Equipment panels line both walls of the cabin. We don't want brackets welded to the pressure hull for them, so they hang on rails between the hull's two ring frames. Four rails a boat, eight a year.

The frames are steel, and their facing sides are 665.5 mm apart. Each rail carries one edge of two aluminium panels, 4.8 mm thick. From the aft frame's face, the panels' M6 screws come at 37.5, 297.5, 368.5 and 628.5 mm; the screws are 12 mm long. A rail bears about 9 kg, doubled when the boat lands hard. Someone may also haul himself up by a panel: take 300 N inward at mid-length. Behind the rail there is 35 mm of free depth. The air is damp.

Welded to the frames at both ends, a plain flat bar is enough. I saw it from 31.75 × 6.35 mm S355, the frames' kind of steel, and set its width upright.

The hand pull is the worst case. With fixed ends, 300 × 665 / 8 = 25 N m bends the bar about its thin way, and its section modulus of 213 mm³ gives 117 MPa, a third of yield. The panels' weight acts on the deep way and hardly counts.

The length is 665.3 mm, so it drops between the frames with 0.1 mm at each end for the weld. The four M6 threads go right through. Behind a 4.8 mm panel a 12 mm screw uses the whole 6.35 mm, about one diameter, so no nuts are needed behind. Paint keeps the damp off.

The model, in build123d:

```python
"""Wall rail. x runs forward, and x = 0 lies 335.47 mm forward of the aft frame's face; y runs across the bar's width, and the panels bear on z = 0."""

from build123d import *

FRAME = 6.35
PLATE = 9.53
PANEL_M = 6
FRAME_XS = (-345, 330)
WALL_RAIL = 31.75
PANEL_XS = (-168, 163)
PANEL_SCREW_PITCH = 260
HIGH = (Align.CENTER, Align.CENTER, Align.MAX)
SIDES = (-1, 1)  # aft and fore screw of each panel


def drill(d, depth, *places):
    with Locations(*places):
        Cylinder(d / 2, depth, align=HIGH, mode=Mode.SUBTRACT)


WALL_RAIL_SPAN = (FRAME_XS[0] + PLATE + 0.1, FRAME_XS[1] - 0.1)

with BuildPart() as rail:
    with Locations((sum(WALL_RAIL_SPAN) / 2, 0)):
        Box(WALL_RAIL_SPAN[1] - WALL_RAIL_SPAN[0], WALL_RAIL, FRAME, align=HIGH)
    drill(PANEL_M, FRAME, *[(x + side * PANEL_SCREW_PITCH / 2, 0) for x in PANEL_XS for side in SIDES])

result = rail.part
```
